Design the arm that carries one motor of a racing quadcopter. Pilots break these, so it must come off the body quickly. Left and right corners are mirror images; I would like one spare to fit all four.

Datum: motor axis, x outward along the arm, y across it, in mm.

- Motor on top: four M2 threads, at 8 mm radius (45° and 225°) and 6 mm radius (135° and 315°). A 4 mm clip turns below its base.
- Landing foot below, M3, at (14.5, 0).
- Body: the root is clamped between two plates, which begin at x -77 above and x -80 below, with 2.5 mm dowels at (-89.5, 0) and (-96, 0) and M3 screws at (-85.5, ±6) and (-92.5, -12.2).
- Three motor leads with 2.8 mm plugs must get below the arm between x -18 and -34.

Loads are 5 N up at the motor and 12 N up at the foot on landing. The arm lies in the propeller's wash. 12,000 a year.

Quick removal shapes the root. An open fork, 2.6 mm wide, straddles both dowels, so the arm is held at its angle but slides outward once its three screws are out.

A flat part can be turned over to make the other hand. The motor holes are therefore slots that span both radii, and they fit either way up.

I rout it from 3 mm phenolic laminate, which insulates the leads. The width grows from 17 mm at the neck to about 22 mm at the clamp, following the bending moment while blocking little wash. A 7 x 3 mm slot at x -23 passes the leads and their plugs, and a 6 mm hole clears the clip.

At the bolt row, 18.3 mm net, thrust gives 5 x 85.5 / 27.4 = 16 MPa and landing 12 x 100 / 27.4 = 44 MPa. The weakness is stiffness and crash strength: thrust lifts the motor 2.5 mm, and about 32 N there breaks the arm. Carbon epoxy would cure both.

The part in build123d (millimetres):

```python
"""Arm. One arm serves all four corners: two of them lie turned over. With its three screws out, its fork slides off the dowels."""

from build123d import *

MOTOR_X, MOTOR_Y = 93.5, 97.5
ARM_ANGLE = 47.5
ARM_T = 3
M3_HOLE, M2_HOLE = 3.2, 2.2
CORNER_R = 1                        # rounds the two outside corners at the fork's mouth
MID_POST = (40, 21)
ARM_PAD = [(18.5, 3), (6.5, 12.5), (-9, 13), (-18, 8.3)]
ARM_ROOT = [(-104, 12), (-100, -11), (-95, -17), (-89, -17), (-83, -11)]
ARM_BOLTS = [(-85.5, -6), (-85.5, 6)]
DOWELS_AT = (-89.5, -96)
DOWEL_D = 2.5
FORK_W = DOWEL_D + 0.1
FOOT_AT = 14.5
LEAD_SLOT_AT, LEAD_SLOT = -23, (7, 3)
CLIP_HOLE_D = 6
MOTOR_HOLES = [(8, 45), (6, 135), (8, 225), (6, 315)]  # radius, angle: the 12 x 16 mm M2 pattern


def from_motor(x, y):
    """A point of the rear right quarter, along and across its arm."""
    return tuple(Vector(x - MOTOR_X, y - MOTOR_Y).rotate(Axis.Z, -ARM_ANGLE))[:2]


with BuildPart() as arm:
    with BuildSketch() as outline:
        Polygon(*ARM_PAD, *ARM_ROOT, *[(x, -y) for x, y in ARM_PAD[::-1]], align=None)
        fillet(outline.vertices(), 2)
        SlotCenterPoint((ARM_ROOT[0][0], 0), (DOWELS_AT[0], 0), FORK_W, mode=Mode.SUBTRACT)
        fillet(outline.vertices().filter_by(lambda v: v.X < DOWELS_AT[1] and abs(v.Y) < FORK_W), CORNER_R)
        with Locations((LEAD_SLOT_AT, 0)):
            SlotOverall(*LEAD_SLOT, rotation=90, mode=Mode.SUBTRACT)
        (outer, start), (inner, _) = MOTOR_HOLES[:2]
        with PolarLocations((outer + inner) / 2, 4, start):
            SlotCenterToCenter(outer - inner, M2_HOLE, mode=Mode.SUBTRACT)
    extrude(amount=ARM_T)
    for places, d in (([*ARM_BOLTS, from_motor(*MID_POST), (FOOT_AT, 0)], M3_HOLE), ([(0, 0)], CLIP_HOLE_D)):
        with Locations(*places):
            Hole(d / 2)

result = arm.part
```
